- Job: close the top of a lifting arm's shoulder box and bolt it to the column above. Datum: the column's axis; x points along the arm.
- Above: a flange 236 mm square with 11 mm holes at (±104, ±55) and (±55, ±104), and 8.1 mm dowel holes at (±104, 0).
- Below: a square tube, 180 mm outside.
- Four M8 tie rods at (±64, ±64) pull up with 3.1 kN each.
- Through it: a 30 mm pushrod at y = 0 whose axis sweeps x ±32, and a 38 mm lock cylinder at y = 38 whose axis sweeps x ±18. At assembly the pushrod's eye, 60 mm round and 22 mm thick, its edges rounded by 3 mm and its ball 31 mm wide, comes through up to 45 mm off centre.
- Lock brackets stand on top with feet at x ±60 to ±77, y 21 to 28 and 48 to 55; 15 kN together.
- Joint moment 4.5 kN m. 40 a year.

This plate is a joint face, an anchor and a window at once, so the opening is drawn round what moves and what must be held.

- A window of 112 × 152 mm clears pushrod and lock, and stops 4 mm short of the brackets' feet.
- A slot of 156 × 33 across it passes the eye up to 45 mm off centre.
- Corners of radius 30 leave 8 mm of steel beside the tie rods' threads.

The 4.5 kN m puts at most 9.6 kN on one of the eight M10 screws. In 12 mm of S355 they get more than a diameter of thread, so no nuts are needed under the plate's rim. The tie rods are screwed straight in too.

The dowels are pressed in here and slide in the flange, so the joint goes back to the same place.

The profile is laser-cut. Threads and dowel holes are finished after the plate is welded to the tube, and the joint face stays bare.

CAD program (build123d, mm):

```python
"""Shoulder deck. Pushrod and lock swing in its hole; the slot lets the pushrod's eye through."""

import math
from build123d import *

def circle_of(count, diameter, first=0):
    return [(diameter / 2 * math.cos(a), diameter / 2 * math.sin(a)) for a in (math.radians(first + 360 * k / count) for k in range(count))]


def corners(x, y):
    return [(x, y), (-x, y), (-x, -y), (x, -y)]


JOINT_W = 236
DECK_T = 12
JOINT_SCREWS = corners(104, 55) + corners(55, 104)
DOWELS = circle_of(2, 208)
DOWEL_D = 8
DECK_HOLE = (112, 152, 30)
DECK_SLOT = (156, 33)
TIE_RODS = corners(64, 64)


def plate(w, h, radius, thick, *patterns):
    """A rounded plate with patterns (diameter, places) of through holes."""
    with BuildPart() as part:
        with BuildSketch():
            RectangleRounded(w, h, radius)
            for d, places in patterns:
                with Locations(*places):
                    Circle(d / 2, mode=Mode.SUBTRACT)
        extrude(amount=thick)
    return part.part


DOWEL_PRESS = DOWEL_D - 0.02

with BuildPart() as deck:
    add(plate(JOINT_W, JOINT_W, 20, DECK_T, (10, JOINT_SCREWS), (8, TIE_RODS), (DOWEL_PRESS, DOWELS)))
    with BuildSketch():
        RectangleRounded(*DECK_HOLE)
        SlotOverall(*DECK_SLOT)
    extrude(amount=DECK_T, mode=Mode.SUBTRACT)

result = deck.part
```
